Two hinged jaws of 2 mm stainless sheet squeeze a fire monitor's jet into a fan. Each needs an insert that backs up its roof where the water hits and closes more of the gap at the sides. Take the jaw's pivot as datum, forward and up.

The jaw is a channel open downward, 88 mm wide inside, with its roof's underside at 19. Its side walls end 9 up at the front, 6 up at 42 and lower behind. A ridge piece is fixed under your insert from 37 to 125 forward, 79 mm wide at the front and 20 at the rear. The jaw's roof is cut away in the middle beyond 118.

The jaw turns down 12°. At 100 forward, nothing may hang more than 13 mm below the pivot's level or it meets the other jaw. Up to 300 N of jet presses upward. Two per monitor, 600 a year.

A second channel inside the first does both jobs. It is 2 mm 304 sheet, which welds to the stainless jaw, laser-cut and bent twice with no tooling of its own.

Its roof lies flat against the jaw's at 19, so there is 4 mm of steel where the ridge passes on its 300 N. The channel is 80 mm wide, 4 mm inside the jaw's walls on each side, and runs from 35 to 100 forward. Its walls reach 2 mm below the pivot's level, 4 to 10 mm deeper than the jaw's own, and stay clear of the other jaw when closed.

Ahead of the walls a flat tongue, 70 mm wide, carries on to 116. It carries the ridge to within 9 mm of its front edge and stops short of the cut-away in the roof.

CAD program (FreeCAD, mm):

```python
"""Jaw liner, from the jaw's pivot: x points to the rear, so forward is negative; z points up."""

import FreeCAD as App
import Part
from FreeCAD import Vector

SHEET = 2
BEND_R = 2
JAW_TOP = 21
LINER_WIDTH, LINER_WALLS, LINER_EDGE, LINER_NOSE = 80, (-100, -35), -2, (-116, 70)


def round_corner(shape, y, z, radius):
    """Round the two edges along x at (-y, z) and (y, z)."""
    edges = [e for e in shape.Edges
             if abs(abs(e.CenterOfMass.y) - y) < 1e-4 and abs(e.CenterOfMass.z - z) < 1e-4]
    return shape.makeFillet(radius, edges)


def channel(xs, width, top, edge):
    """A bent U, open downward, across x."""
    outer, inner = width / 2, width / 2 - SHEET
    points = [(-outer, edge), (-outer, top), (outer, top), (outer, edge),
              (inner, edge), (inner, top - SHEET), (-inner, top - SHEET), (-inner, edge)]
    profile = Part.makePolygon([Vector(xs[0], y, z) for y, z in points + points[:1]])
    bent = Part.Face(profile).extrude(Vector(xs[1] - xs[0], 0, 0))
    bent = round_corner(bent, outer, top, BEND_R + SHEET)
    return round_corner(bent, inner, top - SHEET, BEND_R)


LINER_TOP = JAW_TOP - SHEET

liner = channel(LINER_WALLS, LINER_WIDTH, LINER_TOP, LINER_EDGE)
nose = Part.makeBox(LINER_WALLS[0] - LINER_NOSE[0], LINER_NOSE[1], SHEET,
                    Vector(LINER_NOSE[0], -LINER_NOSE[1] / 2, LINER_TOP - SHEET))

result = liner.fuse(nose).removeSplitter()
Part.show(result)
```
